- One of two upright walls of a robot's turret; it holds the forearm's drive.
- Datum: shoulder axis; x forward, y up. The wall stands on a welded plate at y = −300. Cross walls meet its inside at x = ±130 to ±150, gussets its outside at x = ±100.
- Drive sleeve, from outside: spigot 238.85 mm, flange 292 mm, twelve M10 screws on a 266 mm circle from 15°, a 10 mm dowel at y = 133. Peak torque 3200 N m. A 210 mm hub passes in with it.
- Levelling rod: a 25 mm pin at (−233.8, 135), 3 kN.
- Spring anchor: foot 110 × 36 on a flat at y = 195, M10 screws at x = ±42; pull 1165 N.
- Lifting eye M16 at (−82, 195), with a 35 mm collar, for half of 680 kg.
- Lead bundle of 44 mm through (55, −245); its clip has M6 screws at (43, −197) and (67, −197).
- Yearly need: 150.

One 25 mm plate of S355 does all these jobs, the lifting with the help of two pads; it is laser-cut to outline and welded into the turret. The thickness comes from the top edge, where the M16 lifting eye is tapped in and keeps 4.5 mm of the plate on each side. The bare edge is too narrow for the eye's 35 mm collar, which would hang 5 mm over each face; the eye bears its rated load only with the whole collar seated, and slings to one hook pull across the plate. So a pad of the same steel, 40 mm wide, 30 mm high and 6 mm thick, is welded to each face at x = −82, flush with the flat, and the 37 mm seat is milled level after welding. The other eye stands on an equal edge of the opposite wall, whose designer is asked for the same two pads.

The 239 mm bore passes the sleeve and the hub, so the drive goes in from outside as one unit. The head's 165 mm radius leaves 45 mm of metal round it. Each M10 screw carries 3200 / (0.133 × 12) = 2.0 kN at peak torque, which friction under the flange takes.

The back edge runs out to an ear of 36 mm radius round the rod's pin, so no bracket is needed.

Bore and flange seat are machined after welding, in line with the opposite wall's, since both drives share the axis. The seat is faced 1 mm deep, over 294 mm.

CAD program (CadQuery, mm):

```python
"""Far cheek."""

from math import asin, atan2, cos, degrees, hypot, radians, sin
import cadquery as cq

PITCH = {10: 1.5, 16: 2}
TAP_DRILL = {10: 8.5, 16: 14}
LEAD_IN = 0.5
FACING = 1  # is milled off a welded plate where a drive bolts on


def polar(r, angle, about=(0, 0)):
    return (about[0] + r * cos(radians(angle)), about[1] + r * sin(radians(angle)))


def circle_of(count, d, start=0, about=(0, 0)):
    return [polar(d / 2, start + 360 * k / count, about) for k in range(count)]


def tapped(face, spots, screw, depth):
    """Threaded to depth; in a blind hole the tap drill goes three pitches further."""
    thread = face.pushPoints(spots).circle(screw / 2).extrude(depth)
    drilled = face.pushPoints(spots).circle(TAP_DRILL[screw] / 2).extrude(depth + 3 * PITCH[screw])
    return thread.union(drilled)


SHOULDER_Z = 1520
LEVER_REAR, REAR_L = 150, 270  # the levelling rod's pin: its angle and distance from the shoulder axis
REAR_PIN = polar(REAR_L, LEVER_REAR)
J1_FLANGE_Z1 = 79  # RV-120C class, hollow
PEDESTAL_H = 690
LOOP_D = 44
CABLE_CLIP_SPOTS = [(-12, 26), (12, 26)]
BASE_TUBE_H = 319
BASE_GAP = 1
FLANGE_T = 20
LID_T = 20
LID_Z = PEDESTAL_H + BASE_GAP + BASE_TUBE_H + FLANGE_T
RING_H = 55
J1_FACE_Z = LID_Z + LID_T + RING_H + J1_FLANGE_Z1
J1_ADAPTER_T = 17
TURRET_Z, TURRET_PLATE = J1_FACE_Z + J1_ADAPTER_T - FACING, (340, 420, 20)
DECK_Z = TURRET_Z + TURRET_PLATE[2]
CHEEK_H = SHOULDER_Z - DECK_Z
CHEEK_T = 25
CHEEK_R = 165
CHEEK_FOOT = 157
SADDLE_H, SADDLE_FRONT, SADDLE_REAR = 195, 55, -105  # the flat on a cheek's head that carries the spring anchor
CABLE_HOLE_AT, CABLE_HOLE_D = (55, 55 - CHEEK_H), 48
CABLE_CLIP_AT = (CABLE_HOLE_AT[0], CABLE_HOLE_AT[1] + LOOP_D / 2)
ANCHOR_SCREWS = 42
EYE_BOLT_X = -82
EYE_PAD = (40, 30, 6)  # is welded to each face, so that the lifting eye's 35 mm collar is seated all round
PIN_D = 25
SLEEVE_D, SLEEVE_FLANGE, SLEEVE_PCD = 239, (292, 15), 266
SLEEVE_SPOTS, SLEEVE_DOWEL = circle_of(12, SLEEVE_PCD, 15), [(0, SLEEVE_PCD / 2)]
CLIP_SPOTS = [(CABLE_CLIP_AT[0] + u, CABLE_CLIP_AT[1] + v) for u, v in CABLE_CLIP_SPOTS]


def banded(*circles):
    """The outline of a band laid anticlockwise round circles (x, y, r); r = 0 is a corner, r < 0 a hollow."""
    runs = []
    for (x0, y0, r0), (x1, y1, r1) in zip(circles, circles[1:] + circles[:1]):
        normal = degrees(atan2(y1 - y0, x1 - x0) - asin((r1 - r0) / hypot(x1 - x0, y1 - y0))) - 90
        runs.append((polar(r0, normal, (x0, y0)), polar(r1, normal, (x1, y1))))
    outline = cq.Workplane("XY").moveTo(*runs[0][0])
    for (_, end), (onward, _), circle in zip(runs, runs[1:] + runs[:1], circles[1:] + circles[:1]):
        outline = outline.lineTo(*end)
        if circle[2]:
            outline = outline.tangentArcPoint(onward, relative=False)
    return outline.close()


behind = [(*REAR_PIN, 36), (-CHEEK_R - 60, -30, -60)]

plate = banded(
    (-CHEEK_FOOT, -CHEEK_H, 0),
    (CHEEK_FOOT, -CHEEK_H, 0),
    (0, 0, CHEEK_R),
    (*polar(CHEEK_R + 21, 66), -20),
    (SADDLE_FRONT, SADDLE_H, 0),
    (SADDLE_REAR, SADDLE_H, 0),
    *behind,
).extrude(CHEEK_T)

eye_pads = (
    cq.Workplane("XY")
    .box(EYE_PAD[0], EYE_PAD[1], CHEEK_T + 2 * EYE_PAD[2], centered=(True, False, False))
    .translate((EYE_BOLT_X, SADDLE_H - EYE_PAD[1], -EYE_PAD[2]))
)
plate = plate.union(eye_pads)

# a seat that is bored along z, with a lead-in where it opens, and the spot face round its lower mouth
r, spot_r = SLEEVE_D / 2, SLEEVE_FLANGE[0] / 2 + 1
seat = (
    cq.Workplane("XZ")
    .polyline([
        (0, 0),
        (spot_r, 0),
        (spot_r, FACING),
        (r + LEAD_IN, FACING),
        (r, FACING + LEAD_IN),
        (r, CHEEK_T - LEAD_IN),
        (r + LEAD_IN, CHEEK_T),
        (0, CHEEK_T),
    ])
    .close()
    .revolve(360, (0, 0, 0), (0, 1, 0))
)
plate = plate.cut(seat)

plate = (
    plate
    .pushPoints([CABLE_HOLE_AT]).circle(CABLE_HOLE_D / 2).cutBlind(CHEEK_T)
    .pushPoints(SLEEVE_SPOTS + SLEEVE_DOWEL).circle(10 / 2).cutBlind(CHEEK_T)
    .pushPoints([REAR_PIN]).circle(PIN_D / 2).cutBlind(CHEEK_T)
    .pushPoints(CLIP_SPOTS).circle(6 / 2).cutBlind(CHEEK_T)
)

saddle_face = cq.Workplane("XZ", origin=(0, SADDLE_H, CHEEK_T / 2))
plate = plate.cut(tapped(saddle_face, [(-ANCHOR_SCREWS, 0), (ANCHOR_SCREWS, 0)], 10, 21))
plate = plate.cut(tapped(saddle_face, [(EYE_BOLT_X, 0)], 16, 31))

result = plate
```
